A 22 mm stainless stem turns by quarter turns in two plain bearings, and one design should serve both places; that makes 4,000 a year.

Each sits in a 24 mm bore with a 28 mm spot face at its mouth. The lower bore is 5 mm deep, opens downwards, and has a 27 mm stem collar 1.1 mm from its spot face. The upper one opens upwards, with a flat steel plate 1 mm above its spot face. Collar and plate turn with the stem and must not rub on the housings. Beyond the bearings the steel bore is 22.4 mm at its narrowest, and the stem must stay off that too.

Side load is up to 680 N, at the upper place. End thrust is up to 230 N. The lower bearing sees vacuum and process gas at -20 to 150 °C, so no oil or grease can be relied on.

Dry running in vacuum points to PTFE; 25% glass filling helps it bear load. Both places get the same flanged bush, turned from tube.

The flange is 27 mm across and 1 mm thick, and serves as the thrust washer. Under the lower spot face it leaves the collar 0.1 mm of play; at the upper place it fills the gap to the plate. At 230 N it sees 230 / 189 mm² = 1.2 MPa.

The barrel is 4.9 mm long, so it cannot bottom in the 5 mm bore before the flange seats. Its 24.08 mm outside gives a light press fit, with a 0.3 mm chamfer to start it.

The 22.1 mm bore leaves at most 0.05 mm of play a side, against 0.2 mm to the steel. Pressure at the worst side load is 680 / (22 x 4.9) = 6.3 MPa.

The part in build123d (millimetres):

```python
"""Stem bush."""

from build123d import *

SEAT_EDGE = 0.3
PLAY, PTFE_TIGHT = 0.1, 0.08
STEM_D = 22
BUSH_D, BUSH_L, THRUST_T = 24, 5, 1  # one flange bears the collar under pressure, the other the stop plate under vacuum
COLLAR_D = 27
UP = (Align.CENTER, Align.CENTER, Align.MIN)

with BuildPart() as bush:
    Cylinder((BUSH_D + PTFE_TIGHT) / 2, BUSH_L - PLAY, align=UP)
    chamfer(bush.edges().sort_by(Axis.Z)[-1], SEAT_EDGE)
    with Locations((0, 0, -THRUST_T)):
        Cylinder(COLLAR_D / 2, THRUST_T, align=UP)
    Hole((STEM_D + PLAY) / 2)

result = bush.part
```
